In a robot hand's servo drive, this case sits between the gear housing and an end cap, and 12,000 are needed a year. Datum: the gear pin's axis at the housing's flat face, y to the back. The 2 mm gear pin reaches 1.1 mm into the case and locates it; a 2 mm hole in the housing at y -9.9 can stop it turning. The motor, 12 mm across and 15 mm long with a 5 mm boss, has its axis at y -4.8. A 2 mm shaft tail passes at y 5.85 without touching, and the gears on it start 1.15 mm above the face. Beside it the first gear on the gear pin, up to 7.83 mm across, starts 0.2 mm above the face, and its 3 mm hub 0.1 mm above it. The drive's section is 12 mm wide, from y -11.95 to 11.55, and the end cap begins 10.9 mm below the face. Four M1.6 screws run through at x ±4.2, y -10.23 and 9.65. A 0.8 mm circuit board, 9.6 mm wide, stands behind the motor, its front face at y 2.75 and its upper edge 1.35 mm below the housing's face, with its plug toward the back. The motor gives off 0.8 W continuously.

The motor's heat has to reach the gear housing, and the shape is a thin tub, so the case is die cast in A380. Walls are 1.05 mm, but only 0.75 mm where the front screws pass.

The motor is as wide as the drive. A closed side wall would thin out to nothing beside it, so each side has a window about 6.6 mm wide, whose edges are still some 0.9 mm thick. The motor is bonded under a 1.2 mm deck, with its boss in a 5.02 mm bore.

The deck's face, three bores, a stud and a boss are cut in one set-up, so motor and gears keep their centres. The gear pin fits a 2.01 mm bore. The stud is 1.9 mm and loose in its hole, because it only stops rotation. The boss round the shaft tail is 1.05 mm high, which leaves the gears 0.1 mm of float, and its 2.3 mm hole clears the tail. Grooves 0.9 mm wide guide the board.

CAD program (CadQuery, mm):

```python
"""Motor case. The brief's datum lies at y 2.65, z -18.7 here; z points up, into the gear housing."""

import math
import cadquery as cq

DRAFT = 0.6  # degrees, on castings and small mouldings
SLIP = 0.02
HALF, MODULE_FRONT, MODULE_BACK, MODULE_R = 6, -9.3, 14.2, 1.2
DECK_Z = -18.7
SEAM_Z = -29.6
DECK_STOCK = 0.3  # the decks of housing and motor case are milled
WORM_Y = 8.5
GEAR_MODULE = 0.3
PINION_TEETH = 12
GEAR_TEETH = 27
INPUT_TEETH = (9, 23)
GEAR_W, GEAR_GAP, GEAR_HUB, GEAR_FLOAT = 0.8, 0.25, 0.1, 0.1  # each stack floats so far each way
GEAR_Z = DECK_Z + GEAR_FLOAT + GEAR_HUB
GEAR_PIN_D = 2
TAIL_BOSS_D = 3.6
TAIL_HOLE_D = 2.3
GEAR_PIN_Y = WORM_Y - GEAR_MODULE * (PINION_TEETH + GEAR_TEETH) / 2
MOTOR_Y = GEAR_PIN_Y - GEAR_MODULE * sum(INPUT_TEETH) / 2
TAIL_BOSS_Z = GEAR_Z + GEAR_W + GEAR_GAP - GEAR_HUB - GEAR_FLOAT
SPIGOT_Y, SPIGOT_D, SPIGOT_PLAY = -7.25, 2, 0.1  # the gear pin centres the case, and the spigot only keeps it from turning
CASE_STUDS = [(SPIGOT_Y, SPIGOT_D - SPIGOT_PLAY, TAIL_BOSS_Z + DECK_STOCK), (WORM_Y, TAIL_BOSS_D, TAIL_BOSS_Z)]  # the spigot, and the boss under the tail's clusters: y, diameter, top
MOTOR_D = 12
MOTOR_BOSS_D = 5
CASE_WALL = 1.05
DECK_T = 1.2
VENT_W = 6.6
PLUG_WINDOW = (6, 5.4)
CASE_SCREWS = [(x, y) for x in (-4.2, 4.2) for y in (-7.58, 12.3)]
DRIVER_T = 0.8
DRIVER_Y = 5.4

CEILING_Z = DECK_Z - DECK_T
MIDDLE_Y = (MODULE_FRONT + MODULE_BACK) / 2
LENGTH = MODULE_BACK - MODULE_FRONT


def drafted_block(width, length, radius, height):
    """A rounded block that stands on the seam and narrows by the draft."""
    profile = cq.Sketch().rect(width, length).vertices().fillet(radius)
    return cq.Workplane("XY", origin=(0, MIDDLE_Y, SEAM_Z)).placeSketch(profile).extrude(height, taper=DRAFT)


def peg(at, along, d, length, draft):
    """A round pin that narrows by the draft."""
    end_r = d / 2 - length * math.tan(math.radians(draft))
    return cq.Solid.makeCone(d / 2, end_r, length, cq.Vector(*at), cq.Vector(*along))


# A tub from the seam to the deck
case = drafted_block(2 * HALF, LENGTH, MODULE_R, DECK_Z - SEAM_Z).cut(
    drafted_block(2 * (HALF - CASE_WALL), LENGTH - 2 * CASE_WALL, 0.6, CEILING_Z - SEAM_Z)
)

# Guides for the driver board, hanging from the deck; local y points to the front
guides = (
    cq.Workplane(cq.Plane((0, 0, CEILING_Z + 0.1), (1, 0, 0), (0, 0, -1)))
    .pushPoints([(x, -y - 0.5) for x in (-4.925, 4.925) for y in (DRIVER_Y - 1.05, DRIVER_Y + DRIVER_T + 0.05)])
    .rect(1.15, 1)
    .extrude(2.1, taper=DRAFT)
)
case = case.union(guides)

# A window on each side of the motor
vents = (
    cq.Workplane("YZ")
    .polyline([
        (MOTOR_Y - VENT_W / 2 - 0.15, SEAM_Z - 1),
        (MOTOR_Y - VENT_W / 2, CEILING_Z),
        (MOTOR_Y + VENT_W / 2, CEILING_Z),
        (MOTOR_Y + VENT_W / 2 + 0.15, SEAM_Z - 1),
    ])
    .close()
    .extrude(HALF + 1, both=True)
)
motor_room = peg((0, MOTOR_Y, CEILING_Z), (0, 0, -1), MOTOR_D + 0.1, CEILING_Z - SEAM_Z + 0.1, -DRAFT)
case = case.cut(vents).cut(cq.Workplane(obj=motor_room))

# Plug window in the back wall
plug_window = (
    cq.Workplane("XZ", origin=(0, MODULE_BACK, 0))
    .polyline([
        (PLUG_WINDOW[0] / 2 + 0.1, SEAM_Z - 1),
        (PLUG_WINDOW[0] / 2, SEAM_Z + PLUG_WINDOW[1]),
        (-PLUG_WINDOW[0] / 2, SEAM_Z + PLUG_WINDOW[1]),
        (-PLUG_WINDOW[0] / 2 - 0.1, SEAM_Z - 1),
    ])
    .close()
    .extrude(1.5, both=True)
    .edges("|Y and >Z")
    .fillet(0.5)
)
case = case.cut(plug_window)

for x, y in CASE_SCREWS:
    case = case.cut(cq.Workplane(obj=peg((x, y, SEAM_Z), (0, 0, 1), 1.95, DECK_Z - SEAM_Z + 0.5, DRAFT)))

for y, d, top in CASE_STUDS:
    case = case.union(cq.Workplane("XY", origin=(0, y, DECK_Z)).circle(d / 2).extrude(top - DECK_Z))

# Bores for the motor's boss, the gear pin and the tail
deck = cq.Workplane("XY", origin=(0, 0, DECK_Z))
tail_boss = cq.Workplane("XY", origin=(0, 0, TAIL_BOSS_Z))
case = case.copyWorkplane(deck).pushPoints([(0, MOTOR_Y)]).hole(MOTOR_BOSS_D + SLIP)
case = (
    case.copyWorkplane(deck)
    .pushPoints([(0, GEAR_PIN_Y)])
    .cskHole(GEAR_PIN_D + SLIP / 2, GEAR_PIN_D + SLIP / 2 + 2 * 0.15, 90)
)
case = case.copyWorkplane(tail_boss).pushPoints([(0, WORM_Y)]).hole(TAIL_HOLE_D)

result = case
```
